Where two box beams of a rover's leg are bolted side by side on a 25 mm shaft, this part covers the outer beam's face and spreads the bolts' pressure over its 2 mm wall. Centred on the shaft, the beam is 60 mm high, ends 45 mm beyond the axis and has a 33 mm hole in that wall; four M5 cap screws pass through on 62 mm along the beam by 40 across, the shaft ends 2 mm proud of the beam, and a 36 mm end cap, drawn towards the shaft by an M6 screw, must bear on this part and not on the shaft. Make four a year, for dry and dusty use.

The end cap sets the thickness. The shaft stands 2 mm out of the beam, so a 3 mm plate leaves 1 mm of room under the cap, and tightening the M6 screw clamps the plate and not the shaft's end.

The plate also closes most of the gap round the shaft in the beam's 33 mm hole. Its own bore is 25.4, which clears the shaft by 0.2 all round and gives the 36 mm cap a seat 5.3 mm wide. Under the four cap screws it spreads the pressure that would dent a 2 mm wall.

At 100 × 72 mm it reaches past the bolt pattern by 19 mm along the beam and 16 across, and stands 6 mm over the beam's upper and lower edges. The corners have a 6 mm radius.

All its holes are plain and go through, so the laser cuts it complete from 6061 sheet. It is tumbled to take off the sharp edges.

The model, in OpenSCAD:

```openscad
// Pivot plate.

$fn = 96;

CLEARANCE_M5 = 5.5;
PIVOT_BOLTS = [62, 40];
SHAFT_D = 25;
PIVOT_PLATE = [100, 72];
PIVOT_PLATE_T = 3;
PIVOT_PLATE_R = 6;
eps = 0.01;

// Places at the corners of a rectangle.
module corners_of(size) {
    for (i = [-1, 1], j = [-1, 1])
        translate([i * size[0] / 2, j * size[1] / 2, 0])
            children();
}

// A round hole, up through the plate.
module drill(d, depth) {
    translate([0, 0, -eps])
        cylinder(d = d, h = depth + 2 * eps);
}

// A rectangle with rounded corners, extruded from z0 to z1.
module slab(size, z0, z1, radius) {
    translate([0, 0, z0])
        linear_extrude(height = z1 - z0)
            offset(r = radius)
                square([size[0] - 2 * radius, size[1] - 2 * radius], center = true);
}

difference() {
    slab(PIVOT_PLATE, 0, PIVOT_PLATE_T, PIVOT_PLATE_R);
    drill(SHAFT_D + 0.4, PIVOT_PLATE_T);
    corners_of(PIVOT_BOLTS)
        drill(CLEARANCE_M5, PIVOT_PLATE_T);
}
```
